The control console of a pool robot clamps round a fixed 12 mm rod along its lower edge. This is its upper half.

Datum: the rod's axis at mid-length; u across, v up the face, h toward the user.

- It meets the lower half at h 0. That half's outline has corners at (±147, -4) with radius 10 and (±132, 120) with radius 24. A barrel of radius 20 surrounds the rod to u ±153.
- Screws come from below: 4.2 mm through the rod at (±70, 0); 3.5 mm at (±128, 22) and (±112, 88). Their tips reach h 16 and h 10.5.
- Six 16 mm keys: v 36, 30 mm apart, centred. They stand on one silicone web, 1.5 mm thick, which lies against the inside of the face over u ±87 and v 24 to 48.
- Lamps at (±62, 72). Display centred at (0, 72), visible area 66 x 17 mm; its module reaches h 14.5.
- A flat film will cover lamps and display.
- Sun, splashes, wet hands.
- 2,000 a year.

The face is in the sun every day and has to keep its colour unpainted, so I mould it in ASA.

It is a tray with 2.5 mm walls and its face at h 17, which puts the inside exactly on the display module at h 14.5. Outer edges are rounded by 8 mm, and the sides have 2 degrees of draft.

Half of the barrel belongs to this piece. At u ±70, bosses and 2.2 mm saddles meet the rod, so the two long screws clamp it where they pass through it. Four more bosses take the 3.5 mm screws. The six screw holes are blind from below, so no screw breaks the face.

The rim is a plain butt joint 2.5 mm wide, with no lip, and dry it would let splashes in at h 0 and beside the rod. So I seal it with neutral-cure silicone, which gives off no acetic acid to corrode the electronics. Before the halves are closed, a 2 mm bead goes on the whole rim and round the rod at both ends of the barrel. The six screw holes lead inside that bead, so each screw also gets a dab under its head. The screws are tightened while the silicone is wet, so that the halves still meet at h 0. For a repair the bead has to be cut, and laid afresh.

The key holes are 16.6 mm, which leaves 0.3 mm round each key. The lamps have 5.2 mm holes, and the display opening is 66 x 17 mm. The face round them stays flat for the film. Short flutes mark the barrel's ends.

CAD program (CadQuery, mm):

```python
"""Console top. The rod's axis lies at v -14, h 22 here: the brief's (u, v, h) is (u, v - 14, h + 22) in this program."""

import math
import cadquery as cq

WALL = 3
DRAFT = 1
PILOT = 3.3
SMALL_PILOT = 2.8
BOSS_D = 9
CONSOLE_ROD_D = 12
BARREL_V, BARREL_R, BARREL_U = -14, 20, 153  # the rod passes through the console's lower edge
CONSOLE_H = (6, 22, 39)
CONSOLE_SCREW_U = 70
CONSOLE_SCREWS = [(-128, 8), (128, 8), (-112, 74), (112, 74)]
KEYS, LAMPS, DISPLAY = [(-75 + 30 * k, 22) for k in range(6)], [(-62, 58), (62, 58)], (0, 58)
ROD_SCREWS = [(side * CONSOLE_SCREW_U, BARREL_V) for side in (-1, 1)]

_, rim, high = CONSOLE_H


def lean(depth, draft=DRAFT):
    return abs(depth) * math.tan(math.radians(draft))


def prism(at, w, h, h0, h1, draft):
    """A rectangle at h0, carried to h1 and narrowing by the draft angle."""
    by = 2 * lean(h1 - h0, draft)
    return (
        cq.Workplane("XY", origin=(at[0], at[1], h0))
        .rect(w, h)
        .workplane(offset=h1 - h0)
        .rect(w - by, h - by)
        .loft(ruled=True)
    )


def pegs(points, d, h0, h1, draft):
    """Round pegs of diameter d at h0, narrowing towards h1."""
    cone = cq.Solid.makeCone(
        d / 2, d / 2 - lean(h1 - h0, draft), abs(h1 - h0), cq.Vector(0, 0, 0), cq.Vector(0, 0, math.copysign(1, h1 - h0))
    )
    return cq.Workplane("XY", origin=(0, 0, h0)).pushPoints(points).eachpoint(lambda loc: cone.moved(loc), True)


def console_outline(inset):
    v0, v1 = BARREL_V - 4, 106
    slope = (147 - 132) / (v1 - v0)
    side = inset * math.hypot(1, slope)
    low, up = v0 + inset, v1 - inset
    u_low = 147 - slope * inset - side
    u_up = 132 + slope * inset - side
    return (
        cq.Sketch()
        .polygon([(u_low, low), (u_up, up), (-u_up, up), (-u_low, low), (u_low, low)])
        .vertices("<Y")
        .fillet(10 - inset)
        .reset()
        .vertices(">Y")
        .fillet(24 - inset)
        .reset()
    )


def console_body(wall=0.0):
    """One half of the console, from the rim between the two to its outer face, with half of the barrel."""
    depth = high - wall - rim
    body = (
        cq.Workplane("XY", origin=(0, 0, rim))
        .placeSketch(
            console_outline(wall),
            console_outline(wall + lean(depth, 2)).moved(cq.Location(cq.Vector(0, 0, depth))),
        )
        .loft(ruled=True)
        .faces(">Z")
        .edges()
        .fillet(8 - wall)
    )
    half = [
        (BARREL_U - wall, 0),
        (BARREL_U - 1 - wall, 12 - wall * 0.6),
        (BARREL_U - 11 - wall * 0.3, BARREL_R - wall),
    ]
    profile = (
        cq.Sketch()
        .polygon(half + [(-u, r) for u, r in half[::-1]] + half[:1])
        .vertices(">Y")
        .fillet(6 - wall)
        .reset()
    )
    barrel = (
        cq.Workplane("XY", origin=(0, BARREL_V, rim))
        .placeSketch(profile)
        .revolve(180, (0, 0, 0), (1, 0, 0))
    )
    return body.union(barrel)


def console_shell():
    """A tray with two saddles for the rod, and knurled ends to its barrel."""
    inside = console_body(2.5)
    for u, v in ROD_SCREWS:
        inside = inside.cut(prism((u, v + 5 - BARREL_R / 2), 2.2, BARREL_R + 10, rim + BARREL_R, rim, 0.6))
    tray = console_body().cut(inside)

    core = console_body(0.8)
    for side in (-1, 1):
        for k in range(-2, 3):
            flute = prism((side * (BARREL_U - 5.5), BARREL_V + k * 5), 7, 2, rim, rim + 30, -1)
            tray = tray.cut(flute.cut(core))
    return tray


rod_bore = (
    cq.Workplane("YZ", origin=(0, BARREL_V, rim))
    .circle(CONSOLE_ROD_D / 2)
    .extrude(BARREL_U, both=True)
)
buttons = (
    cq.Workplane("XY", origin=(0, 0, high))
    .pushPoints(KEYS)
    .circle(8.3)
    .extrude(-WALL)
)
lights = (
    cq.Workplane("XY", origin=(0, 0, high))
    .pushPoints(LAMPS)
    .circle(2.6)
    .extrude(-WALL)
)
window = (
    cq.Workplane("XY", origin=(*DISPLAY, high - WALL / 2))
    .box(66, 17, WALL)
    .edges("|Z")
    .fillet(1)
)

result = (
    console_shell()  # its plain rim is sealed with a bead of silicone
    .union(pegs(CONSOLE_SCREWS, 7.6, high - 1, rim, 1))
    .union(pegs(ROD_SCREWS, BOSS_D, rim + BARREL_R - 1.6, rim, 1))
    .cut(pegs(CONSOLE_SCREWS, SMALL_PILOT + 0.1, rim, high - 2.5, 0.55))
    .cut(pegs(ROD_SCREWS, PILOT + 0.2, rim, rim + BARREL_R - 2.5, 0.55))
    .cut(rod_bore)
    .cut(buttons)
    .cut(lights)
    .cut(window)
)
```
